A bank of X-ray monitors hangs from the ceiling by a single pivot. This is the top of its frame, and the whole bank of about 160 kg hangs from it.

Datum: left front corner of the frame, top face z 0, y backward. The frame is 856 mm wide and 420 mm deep, with side plates 3 mm thick at both ends that carry everything below. The pivot's steel tube, 80 mm across, stands on top at x 428, y 200. A 13 mm cable comes down through it, in a bush for a 40 mm hole, and leaves at the back through a bush for a 20 mm hole.

Two displays stand on top, each with two M6 threads in its base at y 75, ±120 mm about x 257.5 and x 598.5. Monitors below reach up to z −53. An M6 earth point is needed on top, behind the pivot. Painted, but bare at the earth point; visible, 30 a year.

The pivot pulls up in the middle while the sides pull down at both ends, so this part is a beam 850 mm long. The moment is 1,570 N × 0.85 m / 4 = 334 N m.

A flat 6 mm plate would bend by about 13 mm. I fold a lip 45 mm deep along front and back, which cuts that to under 0.5 mm for the part as a beam. The tube also dishes the 6 mm plate between the lips by about 0.8 mm, so the middle rises by about 1 mm in all. The beam's stress is about 65 MPa in the middle, where the cable holes weaken the section. The dishing puts about 85 MPa into the plate round the tube's weld; S235 yields at 235 MPa. The lips end 8 mm above the monitors, so these can still be slid in and out.

It is S235, cut by laser and bent on the brake with an 8 mm inner radius. The 20 mm hole in the back lip begins only 4 mm below the bend, which would pull it out of round, so it is drilled after bending. At 850 mm it fits between the side plates and is welded to them, as is the pivot's tube on top.

The cable hole lies under the tube. Its way out is through the back lip, where it does not show from the front. The displays' screws come from below through four clearance holes, and the earth point is tapped into the plate at y 360.

The model, in build123d:

```python
"""Rack top."""

import itertools
import math
from build123d import *

EDGE_BREAK = 0.3  # on cut edges that a hand meets
PITCH = {3: 0.5, 4: 0.7, 5: 0.8, 6: 1, 8: 1.25, 10: 1.5, 12: 1.75, 16: 1.5, 22: 1.5}  # tapped sizes; M16 is the fine thread of track rollers, M22 that of panel devices
CLEAR = {3: 3.4, 4: 4.5, 5: 5.5, 6: 6.6, 8: 9, 10: 11, 12: 13.5, 16: 17.5}
LEAD_GROMMET = (40, 34, 5)
CORD_GROMMET = (20, 15, 4)
RACK_WIDE = 856
RACK_DEEP = 420
RACK_SIDE_T = 3
DISPLAY = (325, 228, 145)
RACK_PIVOT = (RACK_WIDE / 2, 200)
WAYS = {"+x": (0, 90, 0), "-x": (0, -90, 0), "+y": (-90, 0, 0), "-y": (90, 0, 0), "+z": (0, 0, 0), "-z": (180, 0, 0)}
BELOW = (Align.CENTER, Align.CENTER, Align.MAX)


def both(value, middle=0):
    return (middle - value, middle + value)


def spots(way, xs, ys, zs):
    """Spots that face one way, at every crossing of the given coordinates."""
    lists = [v if isinstance(v, (tuple, list)) else [v] for v in (xs, ys, zs)]
    return [Location(point, WAYS[way]) for point in itertools.product(*lists)]


def raised(places, height):
    return [place * Pos(0, 0, height) for place in places]


def outline(points, plane=Plane.XY):
    """A face from corners (x, y) or (x, y, radius)."""
    corners, ends = [Vector(p[0], p[1]) for p in points], []
    for k, corner in enumerate(corners):
        r = points[k][2] if len(points[k]) > 2 else 0
        back, on = (corners[k - 1] - corner).normalized(), (corners[(k + 1) % len(corners)] - corner).normalized()
        half = math.radians(back.get_angle(on)) / 2
        run = r / math.tan(half)
        ends.append((corner + back * run, corner + (back + on).normalized() * (r / math.sin(half) - r) if r else None, corner + on * run))
    edges = []
    for (start, middle, end), following in zip(ends, ends[1:] + ends[:1]):
        if middle is not None:
            edges.append(Edge.make_three_point_arc(start, middle, end))
        edges.append(Edge.make_line(end, following[0]))
    face = Face(Wire(edges))
    return plane * (face if face.normal_at().Z > 0 else -face)


def break_edges(sheet, t, size):
    """Chamfers a sheet's cut edges on both of its sides; a size of 0 leaves it as it is cut."""
    cut = [face for face in sheet.faces() if 2 * face.area < 1.01 * t * sum(edge.length for edge in face.edges())]
    sides = {edge for face in sheet.faces() if face not in cut for edge in face.edges()}
    if size:
        chamfer([edge for face in cut for edge in face.edges() if edge in sides], size)


def folded(path, t, r):
    """The section of a bent sheet: path is its outside, turning left; a point may bring its own inner radius."""
    corners, outer, inner = [Vector(p[0], p[1]) for p in path], [], []
    for k, corner in enumerate(corners):
        before = (corner - corners[k - 1]).normalized() if k else (corners[1] - corner).normalized()
        after = (corners[k + 1] - corner).normalized() if k < len(path) - 1 else before
        point = corner + Vector(-before.Y - after.Y, before.X + after.X) * (t / (1 + before.dot(after)))
        bend = path[k][2] if len(path[k]) > 2 else r
        radii = (0, 0) if k in (0, len(path) - 1) else (bend + t, bend) if before.cross(after).Z > 0 else (bend, bend + t)
        outer.append((corner.X, corner.Y, radii[0]))
        inner.append((point.X, point.Y, radii[1]))
    return outer + inner[::-1]


def slab(points, plane, thickness, mode=Mode.ADD):
    """Extrudes an outline from a plane, along its normal."""
    extrude(outline(points, plane), amount=abs(thickness), dir=plane.z_dir * math.copysign(1, thickness), mode=mode)


def drill(places, d, deep):
    with Locations(*places):
        Cylinder(d / 2, deep, align=BELOW, mode=Mode.SUBTRACT)


def clear(places, size, deep):
    drill(places, CLEAR[size], deep)


def dimple(places, d, deep):
    """A blind hole with the drill's point."""
    drill(places, d, deep)
    with Locations(*raised(places, -deep)):
        Cone(0, d / 2, 0.3 * d, align=BELOW, mode=Mode.SUBTRACT)


def tap(places, size, deep, blind=False, pitch=None):
    """A thread, drawn at its major diameter; a blind one has the tap drill's hole and point under it."""
    drill(places, size, deep)
    if blind:
        pitch = pitch or PITCH[size]
        dimple(places, round(size - pitch, 1), deep + 3 * pitch)


TOP_T = 6
TOP_LIP = 45
DISPLAYS_X = both(DISPLAY[0] / 2 + 8, RACK_WIDE / 2)
DISPLAY_SCREWS = spots("-z", both(120), 75, 0)
RACK_EARTH = Pos(RACK_WIDE / 2, RACK_DEEP - 60)
RACK_OUTLET = Location((RACK_WIDE / 2, RACK_DEEP, -28), WAYS["+y"])


def tray(t, lip, r):
    path = [(RACK_DEEP, -lip), (RACK_DEEP, 0), (0, 0), (0, -lip)]
    slab(folded(path, t, r), Plane.YZ.offset(RACK_SIDE_T), RACK_WIDE - 2 * RACK_SIDE_T)


edge = EDGE_BREAK

with BuildPart() as top:
    tray(TOP_T, TOP_LIP, 8)
    break_edges(top, TOP_T, edge)
    clear([Pos(x, 0, -TOP_T) * place for x in DISPLAYS_X for place in DISPLAY_SCREWS], 6, TOP_T)
    drill([Pos(*RACK_PIVOT)], LEAD_GROMMET[0], TOP_T)
    drill([RACK_OUTLET], CORD_GROMMET[0], TOP_T)
    tap([RACK_EARTH], 6, TOP_T)

result = top.part
```
